- Guides the rope of a counterweight that takes back a charging cord.
- Rope: 4 mm nylon, wrapped 180°. Its two runs are parallel, with centre lines 38 mm apart.
- Pin: fixed steel, 6 mm.
- Room: between cheeks 10.6 mm apart in one place and in a slot 11 mm wide in another; 22 mm round the pin's axis at the tightest place.
- Load: 26 N in each run, 52 N on the pin.
- Motion: rope up to 1 m/s, a few metres at a time, many times a day, in both directions.
- No lubrication for the life of the product; outdoor air, -30 to 50 °C, out of the sun.
- 16,000 a year.

Running dry on a steel pin decides the material: acetal slides well and takes up hardly any water, so its 6.2 mm bore keeps its play. The pressure on the pin is 52 / (6 × 10) = 0.9 MPa.

The rope's centre line must run at radius 19. The groove's floor is therefore at 17, and its 4.6 mm width gives the rope 0.3 mm on each side. The rim reaches 21.5 mm, so the rope lies wholly inside the groove.

The hub is 10 mm wide and the rim 8.6. Only the hub can rub on a cheek, at a small radius where it brakes little.

Between hub and rim the wheel thins to a 3 mm web. That keeps the sections close to one thickness, so the rim cools round. Two slides form the groove, which is justified at 16,000 a year.

The model, in CadQuery:

```python
"""Pulley."""

import cadquery as cq

WALL = 3
PULLEY_R = 19
PULLEY_RIM = 21.5
PULLEY_W = 10
PULLEY_STEP = 0.7
PIN_D = 6
PULLEY_HUB, PULLEY_WEB, PULLEY_PLAY = 6, 14.5, 0.2  # radii that the web lies between; play on the pin
ROPE_D = 4

w = PULLEY_W / 2
half = [((PIN_D + PULLEY_PLAY) / 2, w), (PULLEY_HUB, w), (PULLEY_HUB + 0.3, WALL / 2), (PULLEY_WEB - 0.3, WALL / 2),
        (PULLEY_WEB, w - PULLEY_STEP), (PULLEY_RIM, w - PULLEY_STEP)]
points = [(r, -z) for r, z in half] + half[::-1]

section = (
    cq.Sketch()
    .polygon([*points, points[0]])
    .vertices(cq.selectors.BoxSelector((0, -2, -1), (PULLEY_RIM + 1, 2, 1)))
    .fillet(0.8)
)
pulley = cq.Workplane("XZ").placeSketch(section).revolve(360, (0, 0, 0), (0, 1, 0))

groove = (
    cq.Workplane("XZ")
    .center(PULLEY_R - ROPE_D / 2 + 6, 0)
    .slot2D(12, ROPE_D + 0.6)
    .revolve(360, (-(PULLEY_R - ROPE_D / 2 + 6), 0, 0), (-(PULLEY_R - ROPE_D / 2 + 6), 1, 0))
)

result = pulley.cut(groove)
```
